- Carries a 22 kg servo motor on the machine and holds its front bearing. Stations are distances behind the mounting face.
- Machine: its bore takes a spigot 130 j6, at most 3.5 high; its bolts need four 11 mm holes on a 165 circle, on the diagonals.
- A coupling hub turns at station 0, up to 45 across, and must run clear.
- Bearing 52 x 15, front face at 13.4, with a spring washer 2.4 high before it; shaft seal 35 x 7.
- Housing: nose 127 across and 7 long, with an O-ring in a groove round it, shoulder at 51. A 3 mm pin stands out 3.5, 67.5 below the axis.
- Four M5 tie rods on radius 71, on the diagonals, ending at 32.
- End winding from 27 rearward, between radii 39.5 and 54.
- Loads: 780 N radial at the bearing, 30 N m torque.
- Splashes outside; about 100 °C.
- 2,500 a year.

One piece has to tie the machine's bore to the bearing seat and the housing. I cast it in A356 in a gravity die, because the 10 mm flange with its bolt corners is thick for pressure casting. Spigot, seal bore, bearing seat and the 127 mm register are then turned.

The flange is 142 mm square with clipped corners, which leaves about 5 mm outside each bolt hole. Behind it a neck of 128 mm with a wall of about 4 mm clears the end winding by more than 5 mm. Between the flange and the ends of the tie rods 22 mm remain for the heads of the mounting bolts.

A 4 mm web carries the hub, stiffened by eight ribs. The hub stays 2.5 mm behind the mounting face, and the turned ring round the seal 3.5 mm, so a coupling runs clear. The seal sits directly ahead of the bearing's seat, whose floor is at 11 mm.

Four lugs, 11 mm wide, take the tie rods at the rear band. A 3.2 mm hole over the pin clocks the shield.

The part in CadQuery (millimetres):

```python
"""Front shield, built about z: the mounting face is z = 0, +z points to the rear and +y up."""

import math
import cadquery as cq

GRAVITY_STOCK = 1.2
LEAD_IN = 0.5  # chamfer of bores, spigots and seats
CLEARANCE = {3: 3.4, 4: 4.5, 5: 5.5, 6: 6.6}
DIAGONALS = (45, 135, 225, 315)
FLANGE, FLANGE_T, FLANGE_CLIP = 142, 10, 10
BOLT_CIRCLE, BOLT_HOLE = 165, 11
SPIGOT_D, SPIGOT_H = 130, 3.5
RECESS_R, RECESS_AT, WEB_T = 60, 7, 4
HUB_R, HUB_AT = 25, 2.5  # a coupling's hub on the shaft's shoulder runs clear of it
HUB_RING_D, HUB_RING_AT = 47, 3.5  # turned round the seal
RIBS, RIB_T = 8, 3
LOBES, LOBE_D, LOBE_R = 4, 16, 31
LOBE_CORE, LOBE_CORE_R, LOBE_CORE_AT = (9, 5.4), 33.5, 5.5
NECK_R, NECK_WALL = 64, 4
BAND_R, BAND_AT = 68, 39
LUG_W, LUG_R = 11, 76
TIE_R = 71
TIE_D = 5
SEAL_D, SEAL_W, SEAL_AT = 35, 7, 4
SEAT_AT = SEAL_AT + SEAL_W  # floor of the front bearing's seat
SEAT_WALL = 4  # round the bearing
FLANGE_DRAFT = 0.6  # of the flange's back, for the two slides
BEARING_D = 52
BEARING_W = 15
WAVE_H = 2.4
FRONT_BEARING_AT = SEAT_AT + WAVE_H
HUB_END = FRONT_BEARING_AT + BEARING_W + LEAD_IN
BODY_AT = 51
FIN_REACH = 71
NOSE_D, NOSE_L = 127, 7  # turned end under the front shield's band
LEDGE_AT = BODY_AT - NOSE_L - LEAD_IN
DOWEL_HOLE = 3.2
DOWEL_R, DOWEL_ANGLE, KEEL_W = 67.5, 270, 9  # place of the hole for the housing's pin, and width of the keel round it


def polar(r, angle):
    return r * math.cos(math.radians(angle)), r * math.sin(math.radians(angle))


def lean(length, degrees):
    """What a drafted wall gains over its length."""
    return length * math.tan(math.radians(degrees))


def outline(points):
    """A closed outline; a third number rounds that corner."""
    corners = [p[:2] for p in points]
    shape = cq.Sketch().polygon(corners + corners[:1])
    for p in points:
        if len(p) > 2:
            shape = shape.reset().vertices(cq.selectors.NearestToPointSelector((*p[:2], 0))).fillet(p[2])
    return shape.reset()


def half_section(*points):
    """A round piece: points (r, z), revolved about z."""
    return cq.Workplane("XZ").placeSketch(outline(points)).revolve(360, (0, 0, 0), (0, 1, 0))


def drafted(sketch, z, height, degrees):
    """A prism that starts at z and narrows over its height."""
    start = sketch.reset().faces().val().outerWire()
    end = start.offset2D(-lean(abs(height), degrees), "intersection")[0]
    return cq.Workplane(obj=cq.Solid.makeLoft([
        start.moved(cq.Location((0, 0, z))),
        end.moved(cq.Location((0, 0, z + height))),
    ]))


def lug(angle, inner, outer, width, corner, z, height):
    """Radial ear, rounded at its outer end."""
    ear = outline([(inner, -width / 2), (outer, -width / 2, corner), (outer, width / 2, corner), (inner, width / 2)])
    return (
        cq.Workplane("XY", origin=(0, 0, z))
        .placeSketch(ear)
        .extrude(height, taper=1.5)
        .rotate((0, 0, 0), (0, 0, 1), angle)
    )


DOWEL_XY = polar(DOWEL_R, DOWEL_ANGLE)


def flange_back():
    """All that lies ahead of the flange's back, which falls away to both sides."""
    reach = FLANGE
    ridge = FLANGE_T + lean(FLANGE / 4, FLANGE_DRAFT)
    eaves = ridge - lean(reach, FLANGE_DRAFT)
    return (
        cq.Workplane("XZ")
        .polyline([(-reach, -reach), (reach, -reach), (reach, eaves), (0, ridge), (-reach, eaves)])
        .close()
        .extrude(reach, both=True)
    )


def at_neck_root(edge):
    p = edge.positionAt(0.5)
    return abs(math.hypot(p.x, p.y) - NECK_R) < 0.01 and abs(p.z - FLANGE_T) < 1


def front_shield_casting():
    seat, seal, register, bell = BEARING_D / 2 - GRAVITY_STOCK, SEAL_D / 2 - GRAVITY_STOCK, NOSE_D / 2 - GRAVITY_STOCK, NECK_R - NECK_WALL
    floor, hub_end, end = SEAT_AT + GRAVITY_STOCK, HUB_END, BODY_AT + GRAVITY_STOCK
    hub, back, ledge, top = BEARING_D / 2 + SEAT_WALL, RECESS_AT + WEB_T, LEDGE_AT + GRAVITY_STOCK, -SPIGOT_H - GRAVITY_STOCK

    side = FLANGE + 2 * lean(FLANGE_T / 2, 1)
    square = cq.Sketch().rect(side, side).vertices().chamfer(FLANGE_CLIP)
    plate = (
        drafted(square, FLANGE_T + 1, -FLANGE_T - 1 - GRAVITY_STOCK, 1)
        .intersect(flange_back())
        .cut(cq.Workplane("XY").cylinder(3 * FLANGE_T, NECK_R - 2))
    )

    casting = half_section(
        (seal, HUB_AT), (HUB_R - 1, HUB_AT), (HUB_R - 1, RECESS_AT),
        (RECESS_R - lean(RECESS_AT - top, 4), RECESS_AT), (RECESS_R, top), (SPIGOT_D / 2 + GRAVITY_STOCK, top), (SPIGOT_D / 2 + GRAVITY_STOCK + lean(SPIGOT_H, 3), -GRAVITY_STOCK),
        (NECK_R + 3, -GRAVITY_STOCK), (NECK_R + 3, RECESS_AT), (NECK_R, RECESS_AT), (NECK_R, BAND_AT, 2), (BAND_R, BAND_AT), (BAND_R - lean(end - BAND_AT, 1.5), end),
        (register, end), (register - lean(NOSE_L, 3), ledge, 0.8), (bell, ledge), (bell - lean(ledge - back, 1.7), back, 2),
        (hub + lean(hub_end - back, 2.5), back, 2), (hub, hub_end), (seat, hub_end), (seat - lean(hub_end - floor, 2.3), floor, 0.8), (seal - lean(floor - HUB_AT, 3), floor))
    casting = casting.union(plate)
    casting = casting.edges().filter(at_neck_root).fillet(2)  # the neck's root

    # hub, lobes and ribs in the recess
    star = cq.Sketch().circle(HUB_R + 0.4).parray(LOBE_R, 0, 360, LOBES).circle(LOBE_D / 2 + 0.4).reset()
    for i in range(RIBS // 2):
        star = star.rect(2 * (RECESS_R + 2), RIB_T + 0.8, angle=i * 360 / RIBS)
    star = star.clean().vertices().filter(lambda v: math.hypot(v.X, v.Y) < RECESS_R).fillet(2)
    casting = casting.union(drafted(star, RECESS_AT, HUB_AT - RECESS_AT, 4))
    casting = casting.cut(half_section((0, HUB_AT), (seal, HUB_AT), (seal - lean(floor - HUB_AT, 3), floor), (0, floor)))
    casting = casting.faces("|Z").filter(lambda f: abs(f.Center().z - RECESS_AT) < 0.01).edges().fillet(1.7)

    # the lobes are cored from inside
    length, width = LOBE_CORE
    core = drafted(cq.Sketch().slot(length - width, width, angle=90), back + 2, LOBE_CORE_AT - back - 2, 3.5).translate((LOBE_CORE_R, 0, 0))
    for i in range(LOBES):
        casting = casting.cut(core.rotate((0, 0, 0), (0, 0, 1), i * 360 / LOBES))

    for angle in DIAGONALS:
        casting = casting.union(lug(angle, NOSE_D / 2 + 1, LUG_R, LUG_W, 2.5, BAND_AT, end - BAND_AT))
    return casting.union(lug(DOWEL_ANGLE, NOSE_D / 2 + 1, FIN_REACH, KEEL_W, 2.5, BAND_AT, end - BAND_AT))


c, seat, seal, register, spigot = LEAD_IN, BEARING_D / 2, SEAL_D / 2, NOSE_D / 2, SPIGOT_D / 2
hub_end, ledge = HUB_END, LEDGE_AT
shield = front_shield_casting()
shield = shield.cut(half_section((0, -10), (FLANGE, -10), (FLANGE, 0), (spigot, 0, 0.4), (spigot, c - SPIGOT_H), (spigot - c, -SPIGOT_H), (0, -SPIGOT_H)))  # mounting face
shield = shield.cut(half_section((0, 0), (HUB_RING_D / 2, 0), (HUB_RING_D / 2, HUB_RING_AT, 0.4), (seal + c, HUB_RING_AT), (seal, HUB_RING_AT + c), (seal, SEAT_AT),
                                 (seat, SEAT_AT, 0.4), (seat, hub_end - c), (seat + c, hub_end), (0, hub_end)))  # seats of seal and bearing, H7
shield = shield.cut(half_section((0, ledge), (register, ledge, 0.4), (register, BODY_AT - 2 * c), (register + c, BODY_AT), (FLANGE, BODY_AT), (FLANGE, BODY_AT + 5), (0, BODY_AT + 5)))  # register

bolts = (
    cq.Workplane("XY")
    .pushPoints([polar(BOLT_CIRCLE / 2, a) for a in DIAGONALS])
    .circle(BOLT_HOLE / 2)
    .extrude(3 * FLANGE_T / 2, both=True)
)
ties = (
    cq.Workplane("XY", origin=(0, 0, BAND_AT))
    .pushPoints([polar(TIE_R, a) for a in DIAGONALS])
    .circle(CLEARANCE[TIE_D] / 2)
    .extrude(BODY_AT - BAND_AT)
)
dowel = (
    cq.Workplane("XY", origin=(0, 0, BAND_AT))
    .pushPoints([DOWEL_XY])
    .circle(DOWEL_HOLE / 2)
    .extrude(BODY_AT - BAND_AT)
)

result = shield.cut(bolts).cut(ties).cut(dowel)
```
